A small boat has two drain points in the bottom of its keel, one for the bilge and one for a sealed air tank. At each, a bought screw plug, M12 x 1.5 and 9 mm long with a 22 mm flat head 2.2 mm thick, must sit flush in a 22.4 mm hole in the 2.4 mm plastic skin. Design what receives the plug inside the hull: it has to seal under the head against a few hundred millimetres of water, survive being opened after every trip, and let water that lies on the floor run out once the plug is gone. Fresh or brackish water; 120 a year.

A thread that is opened after every trip shouldn't be cut in plastic, so I use 6061 aluminium, anodised against brackish water. The shape is a slice of 36 mm bar, 10 mm high, faced and grooved on the mill, then drilled and tapped right through.

Around the 22.4 mm hole this leaves a ring 6.8 mm wide to glue to the skin. The plug's head bears on the boss itself, inside the skin's thickness, so it ends flush. A groove 1.55 mm deep in that face holds a 15 x 2 O-ring, squeezed by 0.43 mm, and its outer diameter of 20.7 mm stays under the 22 mm head. The groove faces down, and a ring of 16 mm bore would lie loose in it: it could drop out each time the plug is unscrewed, and without it the plug leaks. The 15 mm ring is stretched by 2% over the groove's inner wall of 15.3 mm, which thins its cord to 1.98 mm, and stays there.

The boss would dam the water around it, so a 4 mm hole crosses it from side to side, 5 mm up. That leaves 1.45 mm of metal above the groove. The last 3 mm of water stay in the hull, to be sponged out.

The model, in build123d:

```python
"""Bung boss. It is glued on the keel's floor; the bilge runs out through its cross hole."""

from build123d import *

BUNG_D = 12
BUNG_BOSS = (36, 10)
BUNG_SEAL = (16, 2)  # sets the groove's place; the ring to fit is 15 x 2, stretched over the inner wall so that it can't drop out
BUNG_WAY = (4, 5)
SEAL_GROOVE = (2.7, 1.55)
LOW = (Align.CENTER, Align.CENTER, Align.MIN)
UP = (0, 0, 1)
FORE = (1, 0, 0)


def post(at, along, d, length, mode=Mode.ADD):
    with Locations(Plane(at, z_dir=along)):
        Cylinder(d / 2, length, align=LOW, mode=mode)


def bore(at, along, d, depth, point=False, lead=0):
    """A hole from a point on the surface; it may end in a drill's point, and begin with a lead-in."""
    post(at, along, d, depth, Mode.SUBTRACT)
    if point:
        with Locations(Plane(at, z_dir=along).offset(depth)):
            Cone(d / 2, 0, 0.3 * d, align=LOW, mode=Mode.SUBTRACT)
    if lead:
        with Locations(Plane(at, z_dir=along)):
            Cone(d / 2 + lead, d / 2, lead, align=LOW, mode=Mode.SUBTRACT)


def seal_groove(ring, z):
    """A groove in the face at z for an O-ring (bore, cord)."""
    width, depth = SEAL_GROOVE
    with BuildSketch(Plane.XY.offset(z)) as groove:
        Circle((sum(ring) + width) / 2)
        Circle((sum(ring) - width) / 2, mode=Mode.SUBTRACT)
    extrude(groove.sketch, amount=depth, both=True, mode=Mode.SUBTRACT)


(d, height), (way, z) = BUNG_BOSS, BUNG_WAY
with BuildPart() as boss:
    Cylinder(d / 2, height, align=LOW)
    bore((0, 0, 0), UP, BUNG_D, height)
    bore((-d / 2, 0, z), FORE, way, d)
    seal_groove(BUNG_SEAL, 0)

result = boss.part
```
